- Pressure tube of a hand-pumped jack's ram, held between a valve block below and a cap above.
- Datum: the block's seat face, heights upward.
- Block: bore 52.0 mm with an O-ring at 3.5 to 8.1 mm; female thread M56 × 2 from 16 to 32 mm.
- Cap: female thread M56 × 2 from 204 to 219 mm; bore 52.0 mm with an O-ring at 226.9 to 231.5 mm; floor at 235 mm.
- Inside: a bronze guide ring, 43.75 mm across, slides from the seat up to 226 mm.
- Outside: oil at tank pressure, in a tank of 75 mm bore. Keep as much oil space as possible.
- Pressure: 81 MPa at most.
- 1,500 a year.

At 81 MPa the tube's thinnest places decide the steel. With a 44 mm bore, the hoop stress is 342 MPa in the 56 mm body and 418 MPa at the thread's root. In the 51.92 mm noses it is 494 MPa if the seats give no support. I choose 42CrMo4, quenched and tempered, with 650 MPa of yield or more. Keeping the body at the thread's own 56 mm leaves the rest of the tank for oil.

The bore is 0.25 mm over the guide ring and ground, since the ring slides on it. Each nose is 13 mm long, with a slim 1.6 mm chamfer that leads it through the O-ring uncut. The two ends are alike, so the tube can go in either way up.

It is 234 mm long and stands on the block's seat with 1 mm free under the cap, so the cap can be tightened on the tank. It lives in oil and is only oiled.

CAD program (OpenSCAD, mm):

```openscad
// Cylinder.

$fn = 192;

CYL_D = 56;
CYL_BORE = 44;
CYL_NOSE = [52, 13];
CYL_L = 234;

// Half section through [diameter, z] points, revolved about z.
module spun(steps) {
    rotate_extrude()
        polygon([for (s = steps) [s[0] / 2, s[1]]]);
}

nose = CYL_NOSE[0] - 0.08;
length = CYL_NOSE[1];
end = [
    [CYL_BORE, 0.5],
    [CYL_BORE + 1, 0],
    [nose - 1.2, 0],
    [nose, 1.6],
    [nose, length],
    [CYL_D - 3, length],
    [CYL_D, length + 1.5]
];

module tube() {
    spun([
        each end,
        for (i = [len(end) - 1 : -1 : 0]) [end[i][0], CYL_L - end[i][1]]
    ]);
}

tube();
```
